Food tray for the lower level of a waiter robot, which stays on the robot and is wiped there. 100 a year.

Datum: the tray's middle, y toward the robot's body.

- It carries 5 kg: a 250 mm plate with an 80 mm glass beside it.
- It lies on a flat metal frame, 410 × 312.
- Three struts stand on the tray, and its frame hangs by them from the level above. Their feet measure 10 × 40 at (±190, 5) and 84 × 10 at (0, 138).
- Steel sleeves, 7 across and 5 long, pass through the tray under the feet at (±190, 11), (±190, −5) and (±30, 138). Gaskets under the feet, 2.5 thick when free, seal round them.
- The robot's body begins at y = 184. Leave at least 8 to it, as the trays sag under load.
- A spilt 300 ml drink must stay in. Hot dishes, daily cleaner, contact with food.

Spills call for a closed pan without joints, and vacuum forming makes one from a single sheet. Copolyester forms well and is available in food grades. It softens near 80 °C, so a very hot dish needs a mat. The wall is 3 mm, and the frame below carries the weight.

The hollow is 400 × 304 at its rim and 12 deep, about 1.4 litres, so a spilt drink fills only a fifth of it. Its sides lean by 8 degrees, which lets it leave the tool, and radii of 3 at the floor are easy to wipe.

All three struts stand on the flat floor, inside the hollow. Between them about 370 × 280 stays free, enough for plate and glass. The six holes are 7.5, so the sleeves pass freely and carry the struts' clamping force past the plastic. Above the 3 mm floor they leave 2 for the gaskets, which squeezes these by a fifth. A floor thinned to 2.5 would leave them loose, and a spill would drip through. So the sheet must be formed over a male tool, which the floor touches first and where it hardly thins.

A flat rim widens the tray to 450 × 348 for the hands that clean it. At the back it ends at y = 174, 10 short of the body.

CAD program (FreeCAD, mm):

```python
"""Lower tray."""

import math
import FreeCAD as App
import Part
from FreeCAD import Vector

TRAY_Y, TRAY, TRAY_CORNER, TRAY_DEEP, TRAY_T = -342, (450, 348), 15, 15, 3
PAN, PAN_CORNER, PAN_R, PAN_DRAFT = (400, 304), 12, 3, 8  # the hollow of a tray, at its rim
STRUT_X = 190
STRUT_Y = -337
BACK_STRUT_Y = -204
STRUT_SCREWS = (-6, 10)
BACK_STRUT_SCREWS = (-30, 30)
SLEEVE_HOLE = 7.5
UP = Vector(0, 0, 1)
SIDES = (1, -1)  # left, right


def bore(shape, points, d, depth):
    """Holes that go up from each point."""
    return shape.cut([Part.makeCylinder(d / 2, depth, point, UP) for point in points])


def strut_screws():
    """In the lower carrier: the screws into the three struts."""
    sides = [(s * STRUT_X, STRUT_Y - y) for s in SIDES for y in STRUT_SCREWS]
    return [Vector(x, y - TRAY_Y, 0) for x, y in sides + [(x, BACK_STRUT_Y) for x in BACK_STRUT_SCREWS]]


def rounded_rectangle(length, width, radius, z):
    """A wire around the z axis, at height z."""
    x, y = length / 2 - radius, width / 2 - radius
    centres = [Vector(x, y, z), Vector(-x, y, z), Vector(-x, -y, z), Vector(x, -y, z)]
    arcs = [Part.makeCircle(radius, c, UP, 90 * i, 90 * i + 90) for i, c in enumerate(centres)]
    edges = []
    for i, arc in enumerate(arcs):
        following = arcs[(i + 1) % 4]
        edges += [arc, Part.makeLine(arc.Vertexes[-1].Point, following.Vertexes[0].Point)]
    return Part.Wire(edges)


def pan_body(wall):
    """The hollow of a tray, grown by the wall, under a slab as large as the rim."""
    rim, floor = TRAY_DEEP - wall, TRAY_T - wall
    grow = wall * math.tan(math.radians(45 - PAN_DRAFT / 2))
    shrink = (rim - floor) * math.tan(math.radians(PAN_DRAFT))
    length, width, corner = PAN[0] + 2 * grow, PAN[1] + 2 * grow, PAN_CORNER + grow

    top = rounded_rectangle(length, width, corner, rim)
    bottom = rounded_rectangle(length - 2 * shrink, width - 2 * shrink, corner - shrink, floor)
    pan = Part.makeLoft([bottom, top], True, True)
    pan = pan.makeFillet(PAN_R + wall, [e for e in pan.Edges if abs(e.CenterOfMass.z - floor) < 1e-3])

    slab = Part.Face(rounded_rectangle(*TRAY, TRAY_CORNER, rim)).extrude(Vector(0, 0, TRAY_T))
    pan = pan.fuse(slab).removeSplitter()

    # where the hollow meets the underside of the slab
    inner = [
        e for e in pan.Edges
        if abs(e.CenterOfMass.z - rim) < 1e-3
        and abs(e.CenterOfMass.x) < length / 2 + 1
        and abs(e.CenterOfMass.y) < width / 2 + 1
    ]
    return pan.makeFillet(PAN_R + TRAY_T - wall, inner)


def tray_pan():
    return pan_body(TRAY_T).cut(pan_body(0))


tray = bore(tray_pan(), strut_screws(), SLEEVE_HOLE, TRAY_T)  # the gaskets of the struts seal these holes

result = tray
Part.show(result)
```
